Shields the guide pins and grease of a two-jaw gripper from dust, below, in front and behind. Heights are from the lower end of the housing's lugs; x is along the jaw travel, y front to back, from the centre; mm.

- Lugs: x=±8, y=±19.8, lower edges chamfered 1; the housing's flange is at z=24.
- Threads in the lugs, at x=0: M3 in front at z=20.5, M3 behind at z=19. The rear one is countersunk to 5.4 across at the lug's face, 90°, to take the lower part of a screw's head.
- Jaws: y=±19.5, underside z=0.3, lower edges chamfered 0.7. Their inner faces move from x=±8.5 to ±18.5, and the pins between must stay covered.
- A driving slide comes down to z=0.5.
- Housing faces at y=±21: the rear one bolts flat to a plate, so nothing may stand out there.
- Switch flags on the front of the jaws start at x=±20.
- Comes off for greasing. 1,000 a year.

With 1.2 mm between lug and housing face there is room for 1 mm sheet. Stainless 304 needs no paint, which would take up that gap. It is laser cut and bent to a channel in two bends.

The plate is 37.5 mm wide. Its edges at 18.75 mm overlap the open jaws by 0.25 mm and stay 1.25 mm from the flags. The sides end 0.3 mm under the flange and lie 0.2 mm behind the housing faces, so the rear mounting stays flat. Inside bends of 1 mm radius clear the chamfers on lugs and jaws.

Two screws hold it. The rear one is countersunk, to stay flush, and so fixes the plate's position. The front hole is therefore 3.6 mm for an M3 cap screw, which takes up the scatter of the bends.

The rear hole is 5 mm wide under its countersink. An M3 countersunk head may be as small as 5.54 mm across. A hole of 5.4 mm, to match the lug's countersink, would leave it a seat only 0.07 mm wide, and it could pull through. Round the 5 mm hole the seat is at least 0.27 mm wide.

CAD program (build123d, mm):

```python
"""Cover plate. A channel that wraps the lugs and keeps the grease in.

Here z = 0 is the plate's underside, 1 mm below the lower end of the lugs."""

from build123d import *

DEPTH = 42
FLANGE_Z = 25
SHEET, PLATE_SUNK = 1, 0.2  # the cover plate lies under the housing's faces, so that the back seats on a flat plate
LUG_Y = DEPTH / 2 - PLATE_SUNK - SHEET
PLATE_W = 37.5
PLATE_H = FLANGE_Z - 0.3
PLATE_SCREW_Z = 21.5
PLATE_Y = LUG_Y + SHEET
PLATE_BEND_R, PLATE_HOLE_D = 1, 3.6  # the hole takes up the scatter of the bends
BACK_SCREW_Z, BACK_SCREW_HEAD_D, BACK_HOLE_D = 20, 6.72, 5  # ISO 10642 M3, flush with the plate; the hole leaves a seat for the smallest head, 5.54


def facing(normal, points):
    """Planes at these points of a face, for holes that go into it."""
    return [Plane(point, z_dir=normal) for point in points]


FRONT = (0, -1, 0)
BACK = (0, 1, 0)

with BuildPart() as plate:
    with BuildSketch(Plane.YZ) as section:
        Rectangle(2 * PLATE_Y, PLATE_H, align=(Align.CENTER, Align.MIN))
        with Locations((0, SHEET)):
            Rectangle(2 * LUG_Y, PLATE_H, align=(Align.CENTER, Align.MIN), mode=Mode.SUBTRACT)
        fillet(section.vertices().group_by(Axis.Y)[1], PLATE_BEND_R)
        fillet(section.vertices().group_by(Axis.Y)[0], PLATE_BEND_R + SHEET)
    extrude(amount=PLATE_W / 2, both=True)
    with Locations(*facing(FRONT, [(0, -PLATE_Y, PLATE_SCREW_Z)])):
        Hole(PLATE_HOLE_D / 2, SHEET)
    with Locations(*facing(BACK, [(0, PLATE_Y, BACK_SCREW_Z)])):
        CounterSinkHole(BACK_HOLE_D / 2, BACK_SCREW_HEAD_D / 2, SHEET, counter_sink_angle=90)

result = plate.part
```
